The elbow shaft of a robot arm is Ø70 and carries a row of taper roller bearings and spacers. Something at each end has to hold the row on the shaft, against a thrust of up to 20 kN.

Take the outer face of the last bearing's inner ring as zero. The shaft stops 2 mm short of it, with three M10 threads, 18 mm deep, on Ø42. The ring's face runs from Ø70 to Ø88 at one end of the shaft and from Ø70 to Ø79 at the other; one design should serve both. Outside, a cover leaves a space Ø98 wide and at least 22 mm deep, screw heads included. The bearing's outer ring, Ø95 inside, turns against the inner one and mustn't be touched. Nor must the cage between them: for this bearing, a 32014, the tables allow at most Ø78 against the narrower face. The space is greased. Two go into every robot: 300 a year.

A plain disc does this. It must bear on the narrower ring and stay clear of the cage, so it may reach Ø78 at most. A disc of Ø84 would cover more of the wider ring, but it would be 6 mm over that limit and could rub on the cage. The play in the screw holes lets the disc sit 0.5 mm off centre, so it has Ø77 and reaches 39 mm from the axis at worst. Within its 0.5 mm chamfers it is flat to Ø76, which covers a band 3 mm wide on both rings, less the rounding of their bores.

Since the shaft ends 2 mm below the ring's face, the disc presses on the ring and not on the shaft, so the row is truly clamped.

Thickness follows from the thrust. It acts on the ring at a radius of up to about 38 mm and the screws hold at 21, so 20 kN × 17 mm bends the disc. Spread over the 99 mm of metal left between the holes on the screw circle, a thickness of 10 mm sees about 200 MPa from the thrust alone. But the disc bridges the 2 mm gap, so the pull of the screws bends it too. Tightened in full, three M10 screws of class 12.9 pull about 150 kN and would dish it. At 20 N m, with threadlocker, they pull about 10 kN each, 30 kN in all, which is more than the thrust. With the whole thrust on top, 50 kN × 17 mm gives about 515 MPa. That is too much for C45, so the disc must be made of quenched and tempered 42CrMo4, which yields at 650 MPa. With 10 mm screw heads on top the stack is 20 mm high, at least 2 mm under the cover.

It is turned from bar, drilled with three 11 mm holes and blackened. Both faces are alike, so it can't be fitted the wrong way round.

The part in FreeCAD (millimetres):

```python
"""End plate."""

import math
import FreeCAD as App
import Part
from FreeCAD import Vector

Z = Vector(0, 0, 1)
CLEAR = {3: 3.4, 4: 4.5, 5: 5.5, 6: 6.6, 8: 9, 10: 11, 12: 13.5, 16: 17.5, 20: 22}


def circle(at, diameter, count, start=0):
    """Points at even steps on a bolt circle."""
    angles = [math.radians(start + 360 * k / count) for k in range(count)]
    return [at + Vector(math.cos(a), math.sin(a), 0) * (diameter / 2) for a in angles]


piece = Part.makeCylinder(38.5, 10)  # within the 78 that clears the cage, even off centre by the holes' play
rims = [e for e in piece.Edges if isinstance(e.Curve, Part.Circle)]
piece = piece.makeChamfer(0.5, rims)

# a cutter starts 1 over the face and goes 1 past the far side
cuts = [Part.makeCylinder(CLEAR[10] / 2, 12, p + Z, -Z) for p in circle(Z * 10, 42, 3, 90)]

result = piece.cut(cuts)
Part.show(result)
```
